A robot's stand rests on four levelling feet, one near the end of each outrigger, and each foot's M20 stem needs a strong thread under the outrigger's thin wall. The outrigger is a welded steel box section, 120 mm wide with 8 mm walls and 9 mm outer corners. Measured from the stem's axis on the tube's underside, there is a 22 mm hole in the wall, the tube ends 35 mm outboard, and the foot's pad comes up to 24 mm below. Floor anchors are drilled 76 mm to each side of the stem, so nothing may stand out past the tube. The foot pushes with up to 9.5 kN and pulls with 1.5 kN as the arm swings round, indoors on a wet floor. We need 480 a year.

The tube's 8 mm wall would give an M20 stem only about three turns, so the thread goes into a plate welded underneath. Plate 20 mm thick gives eight turns and leaves 4 mm above the foot's pad. On the thread's core, 9.5 kN over π × 17.5 × 20 mm is about 9 MPa.

The plate is 108 mm wide, 6 mm in from each side of the tube, which keeps the anchor drill's path clear. The tube's flat underside is only 102 mm wide, so each long edge lies 3 mm out under the rounded corner, with a gap of 0.5 mm that the weld closes. It reaches 33 mm outboard, just short of the tube's end, and 80 mm inboard, so each long side offers over 100 mm of weld.

S355 welds readily. The outline is a plain rectangle with 4 mm corners, plasma cut, and the only machining is one tapped through hole.

CAD program (FreeCAD, mm):

```python
"""Nut plate. The origin is on the stem's axis at the plate's lower face, 20 mm below the tube's underside; x points outboard and z up."""

import FreeCAD as App
import Part
from FreeCAD import Vector

NUT_PLATE = 20
HEEL = 80  # from the stem's axis to the plate's inboard end

plate = Part.makeBox(HEEL + 33, 108, NUT_PLATE, Vector(-HEEL, -54, 0))
corners = [e for e in plate.Edges if e.BoundBox.ZLength > NUT_PLATE / 2]
plate = plate.makeFillet(4, corners)

# M20, tapped through
hole = Part.makeCylinder(20 / 2, NUT_PLATE + 2, Vector(0, 0, -1))

result = plate.cut(hole)
Part.show(result)
```
